A clock pendulum of about 0.1 kg hangs from this pivot and swings 4° to each side, 84 beats a minute, for years on end.

The pivot stands in a brass bracket 3 mm thick, in a 2.00 mm hole, and must stay there by itself. Behind the bracket hangs the pendulum's top strap, brass, 2 mm thick, with a 2.1 mm hole. The strap needs about 0.3 mm of end play and must not slip off the rear. Friction should be as low as we can get it, since the movement has little force to spare. One for each clock, 12 a year.

Friction torque grows with the pivot's radius, so I keep it thin. At 1 mm radius, 1 N and a friction of 0.15 it is 0.15 N mm.

Thin is still strong enough. The strap's middle hangs about 1.2 mm from the bracket, so the bending moment is 1.2 N mm. On a 2 mm pin that is 1.5 N/mm².

I turn it from C45, which wears well against the brass strap. One diameter of 2.02 serves both jobs: pressed into the bracket's 2.00 hole, and free in the strap's 2.1. The pin is 5.3 long: 3 for the bracket, 2 for the strap and 0.3 of play.

A head, 5 mm across and 1.5 thick, keeps the strap on. The far end has a small chamfer to start it in the hole.

The model, in CadQuery:

```python
"""Pendulum stud."""

import cadquery as cq

FINE_PRESS = 0.02  # on 2 mm pins
SLEEVE_L = 2.3
WIRE_D = 2
COCK_T = 3

lead = 0.3

# Turned from steps of (diameter, length), with a lead-in at the far end.
result = (
    cq.Workplane("XY")
    .circle(5 / 2)
    .extrude(1.5)
    .faces(">Z")
    .workplane()
    .circle((WIRE_D + FINE_PRESS) / 2)
    .extrude(SLEEVE_L + COCK_T)
    .faces(">Z")
    .edges()
    .chamfer(lead)
)
```
